An industrial robot stands on four raised pads on a 30 mm steel carriage deck. This is the pad for two diagonally opposite corners; 120 are needed a year.

Datum: the pad's centre on the deck, x outwards from the robot, y along the track.

- The robot's base brings two M20 screws, at (35, −22) and (−35, 48), and a 10 mm dowel at (0, 13).
- All four pads must offer the base one common plane.
- The deck below must not be pierced.
- A row of screw heads on the deck begins at x = 111.
- The robot's face may stand at most 90 mm above the deck.
- In a diagonal emergency stop one pad is pulled up with about 55 kN.

55 kN of pull on two screws is 27.5 kN each, in plain steel threads. I give the M20 threads 32 mm, 1.6 diameters, since the pad is S235 like the deck and welds to it without trouble.

That depth sets the height. With the tap drill's run-out and its point, each hole ends about 45 mm down. A finished height of 49.5 mm leaves almost 5 mm of steel below it, and the deck stays whole.

The pad is 190 mm square, flame cut from plate. Its edge stays 16 mm clear of the row of screw heads, and there is 37 mm of steel outside the outermost thread.

Welding pulls the pads out of level, so they get their precision afterwards: the four tops are ground to one plane, then the threads and the 10 mm dowel hole, reamed 20 mm deep, are cut to the robot's pattern.

The model, in build123d:

```python
"""Right hand pad."""

import math
from functools import cache
from build123d import *

GRIND = 0.25  # twice this is ground off the pads' tops
PAD, PAD_H, PAD_R, PAD_X, PAD_Y = 190, 50 - 2 * GRIND, 4, 265, 252
ROBOT_HOLES, ROBOT_DOWEL, ROBOT_THREAD, ROBOT_DOWEL_D, ROBOT_DOWEL_DEPTH = (230, 300), 265, 32, 10, 20
METRIC = {4: (0.7, 4.5, 8, 7, 3), 5: (0.8, 5.5, 10, 8.5, 4), 6: (1, 6.6, 11, 10, 5), 8: (1.25, 9, 15, 13, 6), 10: (1.5, 11, 18, 16, 8),
          12: (1.75, 13.5, 20, 18, 10), 16: (2, 17.5, 26, 24, 14), 20: (2.5, 22, 33, 30, 17), 24: (3, 26, 40, 36, 19)}
PITCH, CLEAR, COUNTERBORE, HEAD_D, KEY = ({d: row[k] for d, row in METRIC.items()} for k in range(5))
TAP_DRILL = {4: 3.3, 5: 4.2, 6: 5, 8: 6.8, 10: 8.5, 12: 10.2, 16: 14, 20: 17.5, 24: 21}
DRILL_POINT = 118


def oblong(w, l, r, at=(0, 0)):
    """The corners (x, y, radius) of a rounded rectangle, anticlockwise."""
    return [(at[0] + sx * w / 2, at[1] + sy * l / 2, r) for sx, sy in ((-1, -1), (1, -1), (1, 1), (-1, 1))]


def contour(corners, plane=Plane.XY):
    """A sketch through corners (x, y) or (x, y, radius)."""
    with BuildSketch() as sketch:
        with BuildLine():
            Polyline(*[c[:2] for c in corners], close=True)
        make_face()
        for x, y, *radius in corners:
            if radius and radius[0]:
                fillet(sketch.vertices().sort_by_distance((x, y, 0))[0], radius[0])
    return plane * sketch.sketch


@cache
def drilled(d, depth, pilot_d, pilot_depth):
    """A blind hole below z = 0: a thread or reamed length in a deeper pilot that ends in the drill's point."""
    point = pilot_d / 2 / math.tan(math.radians(DRILL_POINT / 2))
    with BuildPart() as hole:
        revolve(contour([(0, 0), (d / 2, 0), (d / 2, -depth), (pilot_d / 2, -depth), (pilot_d / 2, -pilot_depth), (0, -pilot_depth - point)], Plane.XZ), Axis.Z)
    return hole.part


def tapped(d, depth):
    return drilled(d, depth, TAP_DRILL[d], depth + 3 * PITCH[d])


def at_height(points, z):
    return [(x, y, z) for x, y in points]


PAD_OUTLINE = oblong(PAD, PAD, PAD_R)


def pad_holes(hand):
    """The robot's two M20 screws and its dowel, from the pad's middle."""
    screws = [(hand * (x - PAD_X), y - PAD_Y) for x, y in (ROBOT_HOLES, ROBOT_HOLES[::-1])]
    return screws, [(hand * (ROBOT_DOWEL - PAD_X), ROBOT_DOWEL - PAD_Y)]


hand = 1

screws, dowels = pad_holes(hand)
with BuildPart() as part:
    extrude(contour(PAD_OUTLINE), PAD_H)
    with Locations(*at_height(screws, PAD_H)):
        add(tapped(20, ROBOT_THREAD), mode=Mode.SUBTRACT)
    with Locations(*at_height(dowels, PAD_H)):
        add(drilled(ROBOT_DOWEL_D, ROBOT_DOWEL_DEPTH, ROBOT_DOWEL_D - 0.2, ROBOT_DOWEL_DEPTH + 0.5), mode=Mode.SUBTRACT)

result = part.part
```
